This part spreads the foot of a portal column over a concrete floor and holds it down.

Datum: the middle of the part, x across and y along the swing of the load. A square column, 250 mm wide, stands in the middle. Four upright webs, 15 mm thick, run outward from it along y, from 125 to 345 mm, with their middles at x = ±97.5. Four M16 anchors come up from the floor at x = ±205, y = ±315, and end 42 mm above it; each needs room for a washer and a nut.

The column brings a moment of 1.3 kN m that tips it along y. An M6 earth screw is wanted at x = 190, y = −250, reached from above. The yearly number is 400.

Webs and anchors set the outline: 480 x 700 mm takes the webs with 5 mm to spare at each end, and leaves 35 mm from each anchor to the edges.

If the plate tips about its far edge, two anchors hold 1,300 / 0.665 / 2 = about 1 kN each. Each anchor lies 100 mm outside the nearest web. Over a strip 100 mm wide, a 20 mm plate then sees 1,000 × 100 / 6,667 = 15 MPa. Plate, washer and nut also fit under the anchor's 42 mm.

S235 plate is plasma cut and its holes are drilled through a jig. They are 18 mm, which gives the anchors 2 mm of play for drilling errors in concrete. The earth thread is blind, 13 mm deep, so it stays closed to the floor, and its seat is masked from the paint. The top edge is ground off by 0.5 mm for hands and paint.

CAD program (build123d, mm):

```python
"""Foot plate."""

import math
from dataclasses import dataclass, replace
from build123d import *

METRIC = {3: (0.5, 3.4, 5.5, 2.5), 4: (0.7, 4.5, 7, 3), 5: (0.8, 5.5, 8.5, 4), 6: (1, 6.6, 10, 5), 8: (1.25, 9, 13, 6), 10: (1.5, 11, 16, 8),
          16: (2, 17.5, 24, 14)}
FLUSH_HEAD = 2.24  # a countersunk head, in diameters: ISO 10642


def corners(u, v, at=(0, 0)):
    return [(at[0] + a * u / 2, at[1] + b * v / 2) for a, b in ((1, 1), (-1, 1), (-1, -1), (1, -1))]


def outline(points, at=Plane.XY):
    """A face through corners (u, v). A third number rounds the corner, or chamfers it if negative."""
    spots, ends, edges = [Vector(p[0], p[1]) for p in points], [], []
    for k, (p, here) in enumerate(zip(points, spots)):
        size = p[2] if len(p) > 2 else 0
        a, b = (spots[k - 1] - here).normalized(), (spots[(k + 1) % len(spots)] - here).normalized()
        half = math.radians(a.get_angle(b)) / 2
        back = size / math.tan(half) if size > 0 else -size
        ends.append((here + a * back, here + (a + b).normalized() * (size / math.sin(half) - size) if size > 0 else None, here + b * back))
    for (start, crown, end), (onward, _, _) in zip(ends, ends[1:] + ends[:1]):
        if crown is not None:
            edges.append(Edge.make_three_point_arc(start, crown, end))
        elif (end - start).length > 1e-6:
            edges.append(Edge.make_line(start, end))
        if (onward - end).length > 1e-6:
            edges.append(Edge.make_line(end, onward))
    return at * Face(Wire(edges))


def oblong(u0, u1, v0, v1, r=0, at=Plane.XY):
    return outline([(u0, v0, r), (u1, v0, r), (u1, v1, r), (u0, v1, r)], at)


@dataclass(eq=False)
class Holes:
    """Like holes. Each place lies in the face that the tool enters, with z pointing out. kind: drill, sink (flat floor), ream or tap."""
    places: tuple
    d: float
    depth: float
    kind: str = "drill"
    through: bool = True
    fine: float = 0
    beyond: float = 0  # how far the drill goes on, if the hole is a passage
    cone: float = 0  # diameter of its countersink

    @property
    def pitch(self):
        return self.fine or METRIC[self.d][0]

    @property
    def drill(self):
        size = self.d - {"tap": self.pitch if self.kind == "tap" else 0, "ream": 0.2}.get(self.kind, 0)
        step = 0.25 if size > 13 and self.kind == "ream" else 0.05
        return round(round(size / step) * step, 2)

    @property
    def drilled(self):
        """Depth of the drill's full diameter."""
        return self.depth + (self.beyond or (0 if self.through else 2 * self.pitch if self.kind == "tap" else 1 if self.kind == "ream" else 0))

    def moved(self, place):
        return replace(self, places=tuple(place * p for p in self.places))

    def cutters(self):
        r, core = self.d / 2, self.drill / 2
        mouth = [(self.cone / 2 + 0.2, 0.2), (r, r - self.cone / 2)] if self.cone else [(r, 0.2)]
        half = [(0, 0.2), *mouth, (r, -self.depth - 0.2 * self.through)]
        if self.through or self.kind == "sink":
            half += [(0, half[-1][1])]
        else:
            half += [(core, -self.depth), (core, -self.drilled)] * (core < r) + [(0, -self.drilled - 0.6 * core)]
        tool = Solid.revolve(outline(half, Plane.XZ), 360, Axis.Z)
        return [tool.moved(p) for p in self.places]


def holes(at, spots, d, depth, kind="drill", through=True, fine=0, beyond=0):
    return Holes(tuple(at * Pos(*s) for s in spots), d, depth, kind, through, fine, beyond)


def drill(groups):
    for group in groups:
        add(group.cutters(), mode=Mode.SUBTRACT)


@dataclass(eq=False)
class Screws:
    """A pattern of screws. Their heads bear on the plane at; they pass grip and go on into their threads."""
    at: Location
    spots: list
    d: int
    length: float
    grip: float
    flush: bool = False  # countersunk, with their tops in that plane

    @property
    def places(self):
        return [self.at * Pos(*s) for s in self.spots]

    def moved(self, place):
        return replace(self, at=place * self.at)

    def clear(self, sunk=0.0, depth=None):
        """Clearance holes, with counterbores if the heads lie sunk under the face."""
        top = self.at * Pos(0, 0, sunk)
        passing = replace(holes(top, self.spots, METRIC[self.d][1], sunk + (depth or self.grip)), cone=FLUSH_HEAD * self.d * self.flush)
        return [passing] + [holes(top, self.spots, METRIC[self.d][2] + 1, sunk, "sink", False)] * (sunk > 0)

    def tapped(self, through=0.0):
        depth = through or self.length - self.grip + math.ceil(2 * METRIC[self.d][0])
        return [holes(self.at * Pos(0, 0, -self.grip), self.spots, self.d, depth, "tap", bool(through))]


def level(z):
    return Pos(0, 0, z)


PLATE = 20
EDGE_BREAK = 0.5
TOP = (-1,)
FOOT = (480, 700)
ANCHORS = corners(410, 630)
PORTAL_EARTH = Screws(Pos(190, -250, PLATE + 1) * Rot(0, 0, 180), [(0, 0)], 6, 12, 1)
FOOT_HOLES = [holes(level(PLATE), ANCHORS, 18, PLATE)] + PORTAL_EARTH.tapped()


def break_edges(part, sides):
    for side in sides:
        chamfer(part.faces().sort_by(Axis.Z)[side].outer_wire().edges(), EDGE_BREAK)


def panel(size, r):
    return oblong(-size[0] / 2, size[0] / 2, -size[1] / 2, size[1] / 2, r)


shape = panel(FOOT, 5)
thickness = PLATE
drilled = FOOT_HOLES
broken = TOP

with BuildPart() as cut:
    extrude(shape, thickness, dir=(0, 0, 1))
    break_edges(cut, broken)
    drill(drilled)

result = cut.part
```
